Four stiff backings, 80,000 a year, are needed for the soft linings inside a square drawer. The drawer measures 175 mm between its walls, which stand 43.5 mm above the soft floor. Each backing is covered by 0.5 mm cloth that folds over its top and is stuck on with 0.5 mm foam tape behind; the finished linings are 2 mm thick, meet at the corners and must stay just below the drawer's rim, where fingers and jewelry brush past.

With 80,000 a year, one shape for all four walls is worth having. Each lining runs from one corner to the face of the next lining, round the drawer like a pinwheel. Its length is then 175 - 2 - 0.3 = 172.7 mm, and no wall needs a long or short version. Seen from the middle of its wall, the card sits 1 mm to one side.

The card is 1 mm thick. Cloth in front and tape behind bring it to the 2 mm lining, and the wall gives it support, so it needs no more stiffness.

Its height is 42 mm. The cloth turning over the top adds 1 mm, which leaves the finished edge 0.5 mm under the rim. The result is a plain rectangle without slots, cut on a steel-rule die.

The part in FreeCAD (millimetres):

```python
"""Tray wall card."""

import FreeCAD as App
import Part
from FreeCAD import Vector

WIDTH = 200
WALL, PANEL = 6, 3  # stock MDF sheets
FIT = 0.3  # room for glue
IN_W = WIDTH - 2 * WALL
BAY_H = 56
PLAY = 1  # running clearance in width and in height
TRAY_W, TRAY_H = IN_W - PLAY, BAY_H - PLAY - PANEL
TRAY_IN = TRAY_W - 2 * WALL  # square inside
TRAY_LIP = 4  # under the bottom's groove
VELVET, CARD = 0.5, 1
FLOOR_LINER_T, LINER_T = CARD + VELVET, CARD + 2 * VELVET
LINER_DROP = 0.5  # under the rims
TRAY_LINER_H = TRAY_H - TRAY_LIP - PANEL - FLOOR_LINER_T - LINER_DROP
start, end = LINER_T + (FIT - TRAY_IN) / 2, (TRAY_IN - FIT) / 2  # four alike, each butts on the next


def fold_height(height, core):
    return height - core / 2 - VELVET


result = Part.makeBox(
    end - start, CARD, fold_height(TRAY_LINER_H, CARD), Vector(start, -CARD / 2, 0)
)
Part.show(result)
```
